A plastic bottle of water acts as the pressure relief of a gas chamber. It needs a holder on the back of the cabinet that keeps it upright, and from which it lifts out for cleaning.

Datum: the point midway between two M4 threads, 50 mm apart on a level line in an upright acrylic wall. The screws are 12 mm long and need 10 mm in the wall. The bottle is 70 mm across and 110 high, and weighs 0.55 kg full. Its axis must stand 47 mm from the wall, above a hole for its overflow hose, and its foot 38 mm below the datum. A 10 mm spout hangs from the middle of the foot. A cover closes the space 115 mm from the wall. Drips of condensate are normal. One per cabinet, 100 a year.

One folded strip can be both shelf and collar. I take 2 mm aluminium 5052, which stands condensate without paint, laser cut and bent twice into a U, 90 mm wide and 80 mm high, open to the rear. The legs are 88 mm long inside and only 76 mm apart, so at the second bend the first leg leans (88 - 76) / √2 = 8.5 mm across the punch's middle line, 116 mm above its tip. That bend needs a tall gooseneck punch.

The lower leg is the shelf. Its top lies 38 mm below the screws, and a 16 mm hole lets the spout through. The upper leg has a 72 mm hole, 1 mm clear all round the bottle. It holds the bottle upright, and the bottle lifts straight out. Both holes are 47 mm from the wall. The legs are 90 mm long, which leaves 7 mm of metal outside the collar and 25 mm to the cover.

The full bottle weighs 5.4 N. At the shelf's bend that makes 5.4 x 47 = 254 N·mm on a 90 x 2 mm section, or 4 MPa, which is little for this alloy. The shelf sinks by 5.4 x 47³ / (3 x 70 000 x 60) = 0.04 mm at the bottle's axis, so the water level stays true. Two 4.5 mm holes in the web take the M4 screws; 2 mm of sheet leaves the 10 mm of thread the wall needs.

CAD program (build123d, mm):

```python
"""Bubbler bracket, drawn lying on its web. The origin is the datum, on the wall's face; z (UP) points away from the wall, and y (BACK) is upward in use."""

from math import cos, radians, sin
from build123d import *

BUBBLER_D = 70
BUBBLER_OUT = 47
BUBBLER_SCREWS = (-25, 25)
BUBBLER_RING = 40
CLEARANCE = {3: 3.4, 4: 4.5, 5: 5.5, 6: 6.6, 12: 12.5, 20: 20.5}
UP = (0, 0, 1)
FRONT = (0, -1, 0)
BACK = (0, 1, 0)
LEFT = (-1, 0, 0)
RIGHT = (1, 0, 0)
UNDER = (Align.CENTER, Align.CENTER, Align.MAX)
CUT = Mode.SUBTRACT


def facing(way, x=0, y=0, z=0):
    """A place whose z points that way; on an upright face its y points up."""
    return Location(Plane((x, y, z), {BACK: LEFT, RIGHT: BACK, LEFT: FRONT}.get(way, RIGHT), way))


def spots(points, z=0, way=UP):
    return [facing(way, x, y, z) for x, y in points]


def drill(places, d, depth):
    with Locations(*places):
        Cylinder(d / 2, depth, align=UNDER, mode=CUT)


def channel(width, legs, t, length, turn=0, r=None, more=()):
    """Sheet bent up at both ends of its width; more: further corners after the second leg."""
    x = (width - t) / 2
    with BuildSketch(Plane.XZ.rotated((0, 0, turn))) as section:
        with BuildLine():
            FilletPolyline(*[(-x, legs[0])] * bool(legs[0]), (-x if legs[0] else -width / 2, t / 2), (x, t / 2), (x, legs[1]), *more, radius=(r or t) + t / 2)
        trace(line_width=t)
    extrude(section.sketch, length / 2, dir=(sin(radians(turn)), cos(radians(turn)), 0), both=True)


with BuildPart() as p:
    channel(2 * BUBBLER_RING, (90, 90), 2, 90, turn=90)
    drill(spots([(x, 0) for x in BUBBLER_SCREWS], 2), CLEARANCE[4], 2)
    for way, d in ((BACK, BUBBLER_D + 2), (FRONT, 16)):
        drill([facing(way, 0, way[1] * BUBBLER_RING, BUBBLER_OUT)], d, 2)

result = p.part
```
